What we want is the upper lip of a skinless animatronic face: a visible line that smiles and frowns. Twenty a year.

Take the lip's middle as origin. There it is clamped over a width of 15 mm, in a groove 1.6 mm square. At each side it passes loosely through a wire ring with a 5.4 mm opening, shared with the lower lip. At rest the ring's centre is 47.7 mm out, 30.5 mm back and 4.2 mm down. From there it moves up by 10.6 mm or down by 8.7 mm, going back by as much as 6 mm. The sides move independently.

The lip must never leave a ring. The ring's servo can spare no more than 0.5 N for it, and it should return to its shape after every show.

A lip that bends needs no joints, so this is one piece of nylon line. At 1.6 mm it fills the clamp's groove, and two such lines still slide easily in a ring.

It is set warm to its resting curve, so at rest it hardly loads the rings: 15 mm straight in the clamp, a 12° bend and a short straight at each side, then an arc of 51 mm radius through 53° that arrives at the ring.

From clamp to ring is about 53 mm of line. Lifting the ring by 10.6 mm takes 3 x 2000 x 0.32 x 10.6 / 53³ = 0.14 N, and the strain at the clamp is about 0.9 %, low enough for PA6 to spring back. Creep over many shows is to be tested.

As the ring drops and goes back, it moves about 5 mm farther from the clamp. At rest the ring sits about 1 mm beyond the arc, so a straight end of 17 mm keeps some 11 mm in hand.

The part in build123d (millimetres):

```python
"""Upper lip about its middle, drawn flat: x across the face, y back, z up. In the face it slopes 7 degrees down toward the back."""

from build123d import *

JAW_W = 15
LIP_D, LIP_KINK, LIP_KINK_R = 1.6, 12, 8
UPPER_LIP = (51, 53, 17)


def lip_path(radius, angle, end):
    with BuildLine() as path:
        middle = Line((-JAW_W / 2, 0), (JAW_W / 2, 0))
        kink = JernArc(middle @ 1, middle % 1, LIP_KINK_R, LIP_KINK)
        run = Line(kink @ 1, kink @ 1 + (kink % 1) * 4)
        bow = JernArc(run @ 1, run % 1, radius, angle)
        tip = Line(bow @ 1, bow @ 1 + (bow % 1) * end)
        mirror([kink, run, bow, tip], Plane.YZ)
    return path.wire()


path = lip_path(*UPPER_LIP)
d = LIP_D

with BuildPart() as wire:
    with BuildSketch(Plane(path @ 0, z_dir=path % 0)):
        Circle(d / 2)
    sweep(path=path)

result = wire.part
```
